Two rotors of our toy quadcopter turn anticlockwise seen from above; this is their propeller. z = 0 is the body's joint, on the rotor's axis.

It fits on a stem 3.8 mm across at z = 14.5 that tapers by 0.6° a side to its top at z = 32.8. From z = 25 up, the stem has a flat, 1.35 mm from the axis at the top. A 1.4 x 5 mm screw goes into its end from above. A fixed collar round the stem ends at z = 14.6.

The motor's hood stands up to z = 21.5, as far as 22 mm from the axis. The neighbouring rotors, of the same size, are 152 mm away. Nothing may rise above z = 50.

The loaded aircraft weighs up to 145 g, so each rotor must lift at least 37 g, and preferably more. The drive gives 5.7 mN·m at 4,400 rpm. Blades will strike grass and furniture. 400,000 a year.

Lift for little power wants the largest disc that fits. Rotors 152 mm apart allow 146 mm, with 6 mm between tips.

There are two blades, about 0.85 mm thick with 6% camber. They narrow from some 23 mm of chord near the root to 15 mm at the tip, and their pitch falls from 28° at 15 mm radius to 7° at the tip, because the tip moves faster through the air. I estimate 48 g of lift at 4,400 rpm; a thrust stand has to confirm it.

Polypropylene bends when a blade strikes something, and comes back.

The 10 mm hub lies at z = 36 to 40, which keeps the blades' low trailing edges more than 5 mm above the hood. From it a 5.3 mm sleeve reaches down the stem to z = 15.2, just above the collar, and holds the propeller upright. Its socket copies the stem and flat with 0.04 mm of play a side. The screw's head sinks into a recess in the hub.

CAD program (CadQuery, mm):

```python
"""Propeller CCW."""

import math
import cadquery as cq

DRAFT = 1
RIB_DRAFT = 0.6
CLEAR = 1.7
BUSH_LIP = 0.5
TOWER_Z = (1, 14)
PROP_R, HUB_D, HUB_Z, SLEEVE_D, SLEEVE_Z = 73, 10, (36, 40), 5.3, 15.2
ADAPTER_D, ADAPTER_Z, ADAPTER_FLAT, FLAT_Z = 3.8, (TOWER_Z[1] + BUSH_LIP, 32.8), 1.35, 25
PROP_SCREW_Z = 34.1
BLADE_ROWS = [  # radius, leading edge y and z, trailing edge y and z, thickness
    (2, 4.4, 38.9, -16.4, 26.5, 1),
    (15, 4.2, 39, -16.4, 28, 0.85),
    (44, 3.7, 39.2, -14.1, 33.8, 0.85),
    (PROP_R + 1, 3.2, 39.2, -11.8, 37.4, 0.85),
]
BLADE_CAMBER, BLADE_EDGE = 0.06, 0.85


def turned(*points):
    """A half section of (radius, z) points revolved about the Z axis."""
    return cq.Workplane("XZ").polyline(points).close().revolve(360, (0, 0, 0), (0, 1, 0))


def lean(height, angle=DRAFT):
    return abs(height) * math.tan(math.radians(angle))


def posts(d, tip, root, angle=DRAFT):
    """A boss or cored hole that is d across at the tip and widens by the draft to the root."""
    return turned((0, tip), (d / 2, tip), (d / 2 + lean(root - tip, angle), root), (0, root))


def holes(d, mouth, end, lead=0.2):
    """A straight hole with a lead-in at the mouth."""
    way = math.copysign(lead, end - mouth)
    return turned((0, mouth), (d / 2 + lead, mouth), (d / 2, mouth + way), (d / 2, end), (0, end))


def keyed_stem(play):
    """The adapter's stem with its driving flat; with play, the socket in the propeller."""
    low, high = ADAPTER_Z
    stem = posts(ADAPTER_D - 2 * lean(high - low, RIB_DRAFT) + 2 * play, high, low, angle=RIB_DRAFT)
    flat = ADAPTER_FLAT + play
    beyond_flat = (
        cq.Workplane("XZ")
        .polyline([(flat, high), (flat + lean(high - FLAT_Z, RIB_DRAFT), FLAT_Z + 0.5), (3, FLAT_Z - 1), (3, high)])
        .close()
        .extrude(3, both=True)
    )
    return stem.cut(beyond_flat)


def camber_line(row, over, lift=0.0, edge_lift=0.0):
    """Three points of a blade's section, which runs on by over past both edges and lies lift above the camber line."""
    x, y0, z0, y1, z1, _ = row
    chord = math.hypot(y0 - y1, z0 - z1)
    steep, t = chord / (y0 - y1), over / (y0 - y1)
    return [
        cq.Vector(x, y0 + (y1 - y0) * f, z0 + (z1 - z0) * f + steep * (4 * BLADE_CAMBER * chord * f * (1 - f) + up))
        for f, up in ((-t, edge_lift), (0.5, lift), (1 + t, edge_lift))
    ]


def blade_section(row):
    back, face = (camber_line(row, 0.5, way * row[5] / 2, way * BLADE_EDGE / 2) for way in (1, -1))
    return cq.Wire.assembleEdges([
        cq.Edge.makeThreePointArc(*back),
        cq.Edge.makeLine(back[2], face[2]),
        cq.Edge.makeThreePointArc(*face[::-1]),
        cq.Edge.makeLine(face[0], back[0]),
    ])


def make_propeller_ccw():
    root, elbow, _, tip = BLADE_ROWS
    plan = (
        cq.Workplane("XY")
        .polyline([
            (root[0] + 0.2, root[1] - 0.1),
            (root[0] + 0.2, -2.8),
            (3.4, -2.8),
            (elbow[0], elbow[3]),
            (PROP_R, tip[3]),
            (PROP_R, tip[1]),
        ])
        .close()
        .extrude(50)
    )
    for x, y, radius in ((PROP_R, tip[3], 3.5), (PROP_R, tip[1], 2), (elbow[0], elbow[3], 4)):
        plan = plan.edges("|Z").edges(cq.selectors.NearestToPointSelector((x, y, 25))).fillet(radius)
    blade = cq.Workplane(obj=cq.Solid.makeLoft([blade_section(row) for row in BLADE_ROWS])).intersect(plan)

    low, top = HUB_Z
    r, sleeve = HUB_D / 2, SLEEVE_D / 2
    return (
        turned(
            (0, SLEEVE_Z), (sleeve, SLEEVE_Z), (sleeve + 0.2, low - 3.5), (r, low),
            (r - 0.1, top - 0.3), (r - 0.3, top), (0, top),
        )
        .union(blade)
        .union(blade.rotate((0, 0, 0), (0, 0, 1), 180))
        .cut(turned((2.85, top), (2.95, low - 0.2), (3.85, low - 0.2), (3.95, top)))
        .cut(posts(3.7, PROP_SCREW_Z, top))
        .cut(holes(CLEAR, PROP_SCREW_Z, ADAPTER_Z[1] - 1, lead=0.05))
        .cut(keyed_stem(0.04))
    )


result = make_propeller_ccw()
```
